- Keeps a robot's cable harness off a fast hollow shaft that surrounds it.
- Datum: the face in the turning column on which the reducer is bolted; z up.
- Above the datum the column has a recess 41 mm across and 2.1 mm deep, then a 34 mm bore up to z = 14.
- Below it the reducer's hollow shaft, 36 mm bore, ends at z = −84 and turns at up to 4,050 rpm. The reducer's case has a 36 mm opening, and its face lies on the datum.
- The harness, 14 mm across where it is clipped, runs loose and greased inside. It twists by up to 170° each way and rubs along the wall.
- No load beyond that rubbing. One per robot, 1,500 robots a year.

Cables rub on the inside and a shaft spins past the outside, so I want a smooth, stiff plastic tube. Acetal slides well against the greased cores and turns cleanly to size.

The outside is 33.8 mm: 0.1 mm of play a side in the column, and 1.1 mm to the spinning shaft. The bore is 28 mm, which leaves a 2.9 mm wall and twice the harness's clipped width. The tube is 100 mm long and stands 1 mm out of the shaft below and the column above, so no cable touches either metal edge. Both ends of the bore have a 1 mm chamfer.

A collar 40 mm across and 2 mm thick lies in the column's recess. The reducer's face covers its edge and traps it with 0.1 mm of play, so the sleeve needs no screws or glue.

The part in OpenSCAD (millimetres):

```openscad
// A1 sleeve.

$fn = 96;

nose = 33;  // from the hub's face to the flange
thick = 14;

DECK_SEAT = 167;
COLUMN_SEAT = DECK_SEAT + nose + thick;
COLUMN_FLOOR = 228;
A1_SLEEVE = 34;
A1_SLEEVE_BORE = 28;
A1_SLEEVE_END = 129;
SLEEVE_COLLAR = [3, 2];  // the collar, width and thickness, is trapped between casting and reducer
SLEEVE_PLAY = 0.2;

BORE_CHAMFER = 1;
RIM_CHAMFER = 0.3;

// A cable sleeve, from the face of its reducer.
module sleeve(d, bore, behind, ahead) {
    r = (d - SLEEVE_PLAY) / 2;
    collar = d / 2 + SLEEVE_COLLAR[0];

    rotate_extrude()
        polygon([
            [bore / 2, -behind + BORE_CHAMFER],
            [bore / 2 + BORE_CHAMFER, -behind],
            [r - RIM_CHAMFER, -behind],
            [r, -behind + RIM_CHAMFER],
            [r, 0],
            [collar, 0],
            [collar, SLEEVE_COLLAR[1]],
            [r, SLEEVE_COLLAR[1]],
            [r, ahead - RIM_CHAMFER],
            [r - RIM_CHAMFER, ahead],
            [bore / 2 + BORE_CHAMFER, ahead],
            [bore / 2, ahead - BORE_CHAMFER]
        ]);
}

sleeve(A1_SLEEVE, A1_SLEEVE_BORE, COLUMN_SEAT - A1_SLEEVE_END, COLUMN_FLOOR - COLUMN_SEAT + 1);
```
